Screws that hold a painting robot's first joint are reached through a round opening in the underside of its base. After assembly the opening must be closed again, as the base is a pressurised chamber.

- The opening is 320 mm across. Round it lies a seat in a recess of 382 mm diameter, 12 mm above the plane that the base stands on.
- In the seat are eight M6 threads, 12 mm deep, on a 354 mm circle, evenly spaced from 22.5°.
- A rubber ring takes up 1 mm on the seat.
- Inside pressure: 0.085 bar over the outside.
- Nothing, screw heads included, may stand below that plane, where the base is bolted down.
- Quantity: 200 a year.

The pressure pushes on the opening with about 700 N, less than 90 N a screw, so stiffness matters more than strength. A flat disc of 3.04 mm mild steel, held at the screw circle, bulges about 1 mm in the middle at a stress near 36 MPa.

It is laser-cut with its holes in one pass and then painted. At 380 mm across it drops into the 382 mm recess with 1 mm all round. Eight holes of 6.6 mm lie on the 354 mm circle.

Rubber, plate and the head of an M6 button screw add up to 1 + 3.04 + 3.3 = 7.3 mm. That stays 4.7 mm above the plane of the base's feet, so the base still sits on them.

CAD program (CadQuery, mm):

```python
"""Floor plate."""

import cadquery as cq

CLEAR = {3: 3.4, 4: 4.5, 5: 5.5, 6: 6.6, 8: 9, 10: 11, 12: 13.5, 16: 17.5, 20: 22}

FLOOR_PLATE_R = 190
FLOOR_T = 3.04

result = (
    cq.Workplane("XY")
    .circle(FLOOR_PLATE_R)
    .polarArray(177, 22.5, 360, 8)
    .circle(CLEAR[6] / 2)
    .extrude(FLOOR_T)
)
```
